The turret of a small robot arm turns round a fixed spindle. Design the ring that holds the turret's upper bearing and carries the deck.

Heights are from the ring's lower face, which rests on another ring of the turret. The deck's underside lies at 12 mm. It covers the bearing's outer ring but is cut away inside a diameter of 35.5 mm.

- Bearing: 30 × 37 × 4 mm. Its shield begins inside 35 mm and must not be touched. It slides on the spindle, so the ring has to keep it in place.
- Spindle: a fixed 34 mm collar reaches up to 7.4 mm; above that it is 30 mm.
- Three M4 screws pass through on a 54 mm circle, at 30°, 150° and 270°.
- Two 3 mm dowels pass through at 0° and 180°, 25 mm from the axis, and line the ring up.

The bearing takes about 22 N sideways. Quantity: 300 a year.

The ring's thickness sets where the bearing and the deck sit, and sheet isn't accurate enough for that. I face 12.7 mm PVC sheet to 12 mm and mill the ring with its seat upward.

The seat is bored to 36.92 mm, a 0.08 mm press on the bearing, and is 4.1 mm deep. The bearing then lies 0.1 mm under the deck, which shuts it in without squeezing it. Below the seat the bore is 35.5 mm. That leaves a ledge 0.7 mm wide, which touches only the outer ring, and clears the fixed 34 mm collar by 0.75 mm all round.

A 57 mm disc would leave nothing outside the screws, so three lobes of 5 mm radius surround them. With 4.2 mm holes, 2.9 mm of wall remains. The dowels line the ring up in 3.05 mm holes, and the screws only clamp. A small lead-in at the seat starts the bearing straight.

The part in CadQuery (millimetres):

```python
"""Spacer ring."""

import cadquery as cq

THICK = 12
LEAD_IN = 0.3
BASE_PRESS = 0.08
PILOT_PLAY = 0.1
M3_CLOSE = 3.05  # holes that carry a pivot, a dowel or a driving screw
M4_SNUG = 4.2
STEADY_BEARING = {"bore": 30, "outer": 37, "width": 4, "lip": 0, "race": 32, "shield": 35, "press": BASE_PRESS}  # 6706
DRUM_D, DRUM_SCREW_CIRCLE, LOBE_RADIUS, LOBE_BLEND = 57, 27, 5, 3.5
DOWELS = [(25, 0), (-25, 0)]
STEADY_BORE, STEADY_SEAT = 35.5, STEADY_BEARING["width"] + PILOT_PLAY


def seat(bearing):
    """The bore that a bearing or a bush is pressed into."""
    return bearing["outer"] - bearing["press"]


def drum_screws(plane):
    """The places of the drum's screws on a workplane."""
    return plane.polarArray(DRUM_SCREW_CIRCLE, 30, 360, 3)


lobes = drum_screws(cq.Workplane("XY")).circle(LOBE_RADIUS).extrude(THICK)
ring = cq.Workplane("XY").circle(DRUM_D / 2).extrude(THICK).union(lobes).edges("|Z").fillet(LOBE_BLEND)

top = cq.Workplane("XY", origin=(0, 0, THICK))
ring = (
    ring
    .cut(top.circle(STEADY_BORE / 2).extrude(-THICK))
    .cut(top.circle(seat(STEADY_BEARING) / 2).extrude(-STEADY_SEAT))  # seat for a 6706 bearing, which the deck shuts in
    .cut(drum_screws(top).circle(M4_SNUG / 2).extrude(-THICK))
    .cut(top.pushPoints(DOWELS).circle(M3_CLOSE / 2).extrude(-THICK))
)
ring = (
    ring.faces(">Z").edges("%CIRCLE")
    .filter(lambda edge: abs(edge.radius() - seat(STEADY_BEARING) / 2) < 1e-3)
    .chamfer(LEAD_IN)
)

result = ring
```
